One bracket has to carry torch and seam camera on a welding robot, so that both return to the same place after a change. 60 a year. The datum is the collision sensor's front face on the tool axis: z forward, x toward the torch, y across.

- Sensor: M5 threads at (x, y) = (−19, 0), (0, ±19) and (8, 0); a 4 mm dowel hole and slot at (−10, ±23).
- Camera, 0.6 kg: lies inside x = 46 and mounts on that plane. Its rear slopes from (x, z) = (14, 34) to (46, 76). M5 threads at z = 82 and 104, dowel hole and slot at y = ±16, z = 93.
- Torch, 1.1 kg: axis at x = 90, parallel to z. Grip its 32 mm barrel between z = 110 and 158. Behind, up to z = 102, it is 44 mm thick. A 6 mm locating hole in the barrel faces the tool axis at z = 130.
- A loose clamp half, 26 mm high, closes on the torch with M5 screws at y = ±22, z = 130.

The torch cable pulls with up to 200 N. Spatter flies here.

Position counts for more than strength here. A 200 N pull along the torch makes 13.6 Nm at the foot, only about 10 MPa in a section 56 × 12 mm. I mill the bracket from one block of 6061-T6, so no joint inside it can shift, and the wrist carries little weight.

Seen from the side it is a bent arm, 56 mm wide. The 12 mm foot lies on the sensor. From there the arm slants outward past the camera to an upright 20 mm thick, whose inner face is the camera's plane at x = 46. Its outer face, at x = 66, leaves 2 mm to the thick part of the torch.

At the front a jaw, 26 mm high, holds half of the 32 mm barrel. It stops 1 mm short of the torch's axis, so the clamp can pull tight.

Reamed holes take dowels toward the sensor, the camera and the torch; the torch's dowel sets its length and turn. The bracket is tumbled and stays unpainted.

The model, in FreeCAD:

```python
"""Torch holder. Here z starts 70 behind the sensor's front face, so each z is 70 more than in the brief."""

import math
import FreeCAD as App
import Part
from FreeCAD import Vector

PITCH = {3: 0.5, 4: 0.7, 5: 0.8, 6: 1, 8: 1.25, 10: 1.5, 12: 1.75, 16: 2, 20: 2.5}
CLEAR = {3: 3.4, 4: 4.5, 5: 5.5, 6: 6.6, 8: 9, 10: 11, 12: 13.5, 16: 18.5}
CAP_HEAD = {3: (5.5, 2.5), 4: (7, 3), 5: (8.5, 4), 6: (10, 5), 8: (13, 6), 10: (16, 8), 12: (18, 10), 16: (24, 14)}  # ISO 4762: head, key
SMALL_DOWEL = (4, 12)
TOOL_DOWEL = (6, 12)
SENSOR_L = 70
TORCH_X = 90
TORCH_SEAT_D = 32
TORCH_CLAMP_Z = (187, 213)
HOLDER_W = 56
HOLDER = [(-26, SENSOR_L), (26, SENSOR_L), (40, 100), (66, 130), (66, TORCH_CLAMP_Z[0]), (TORCH_X - 1, TORCH_CLAMP_Z[0]), (TORCH_X - 1, TORCH_CLAMP_Z[1]), (46, TORCH_CLAMP_Z[1]), (46, 138), (22, 108), (22, 82), (-26, 82)]
WAYS = {"+X": Vector(1, 0, 0), "-X": Vector(-1, 0, 0), "+Y": Vector(0, 1, 0), "-Y": Vector(0, -1, 0), "+Z": Vector(0, 0, 1), "-Z": Vector(0, 0, -1)}


def level(axis, at, spot):
    """A spot on the plane across an axis; its own two axes are the other two, in the order x, y, z."""
    a, b = spot
    return {"X": Vector(at, a, b), "Y": Vector(a, at, b), "Z": Vector(a, b, at)}[axis]


def holes(way, at, spots, d, depth, kind="through"):
    return [level(way[1], at, spot) for spot in spots], WAYS[way], d, depth, kind


def sunk(way, at, spots, size, thickness, sink=None):
    """Counterbores for cap screws, and the clearance holes under them."""
    sink = sink or size + 0.5
    return [holes(way, at, spots, CAP_HEAD[size][0] + (2 if size > 6 else 1), sink, "sink"), holes(way, at - sink * int(way[0] + "1"), spots, CLEAR[size], thickness - sink)]


def pilot(d, depth, kind):
    """Diameter and full depth of the drilled hole under a blind thread or reamed hole."""
    return (round((d - PITCH[d]) * 20) / 20, depth + 3 * PITCH[d]) if kind == "tap" else (d - 0.2, depth + 0.5)


def drill(body, table):
    cutters = []
    for mouths, out, d, depth, kind in table:
        for mouth in mouths:
            cutter = Part.makeCylinder(d / 2, depth, mouth, -out)
            if kind in ("tap", "ream"):
                pilot_d, pilot_depth = pilot(d, depth, kind)
                tip = pilot_d / 2 * math.tan(math.radians(20 if kind == "tap" else 31))
                cutter = cutter.multiFuse([
                    Part.makeCylinder(pilot_d / 2, pilot_depth - depth, mouth - out * depth, -out),
                    Part.makeCone(pilot_d / 2, 0, tip, mouth - out * pilot_depth, -out),
                ])
            cutters.append(cutter)
    return body.cut(cutters)


HOLDER_SCREWS = [(-19, 0), (0, -19), (0, 19), (8, 0)]
CAMERA_SCREWS = [(0, 152), (0, 174)]
CLAMP_SCREWS = [(y, sum(TORCH_CLAMP_Z) / 2) for y in (-22, 22)]
HOLDER_DOWELS, CAMERA_DOWELS = [(-10, y) for y in (-23, 23)], [(y, 163) for y in (-16, 16)]
TORCH_DOWEL, TORCH_DOWEL_X = (0, sum(TORCH_CLAMP_Z) / 2), TORCH_X - TORCH_SEAT_D / 2
TORCH_HOLDER_HOLES = [holes("+Z", SENSOR_L + 12, HOLDER_SCREWS, CLEAR[5], 12), *sunk("+X", 66, CAMERA_SCREWS, 5, 20, 8), holes("+X", TORCH_X - 1, CLAMP_SCREWS, 5, 12, "tap")]
HOLDER_DOWEL_HOLES = [holes("-Z", SENSOR_L, HOLDER_DOWELS, SMALL_DOWEL[0], 12, "ream through"), holes("-X", 46, CAMERA_DOWELS, SMALL_DOWEL[0], SMALL_DOWEL[1] / 2, "ream"),
                      holes("-X", 46, [TORCH_DOWEL], TOOL_DOWEL[0], TORCH_DOWEL_X - 45, "ream through")]


def torch_holder_body():
    corners = [Vector(x, -HOLDER_W / 2, z) for x, z in HOLDER]
    body = Part.Face(Part.makePolygon(corners + corners[:1])).extrude(Vector(0, HOLDER_W, 0))
    bends = []
    for e in body.Edges:
        c = e.CenterOfMass
        if abs(c.y) < 0.01 and SENSOR_L + 1 < c.z < TORCH_CLAMP_Z[1] - 1 and 0 < c.x < TORCH_X - 2:
            bends.append(e)
    return body.makeFillet(6.5, bends)


part = torch_holder_body()
part = part.cut(Part.makeCylinder(TORCH_SEAT_D / 2, TORCH_CLAMP_Z[1] - TORCH_CLAMP_Z[0], Vector(TORCH_X, 0, TORCH_CLAMP_Z[0])))
part = drill(part, TORCH_HOLDER_HOLES + HOLDER_DOWEL_HOLES)

result = part
Part.show(result)
```
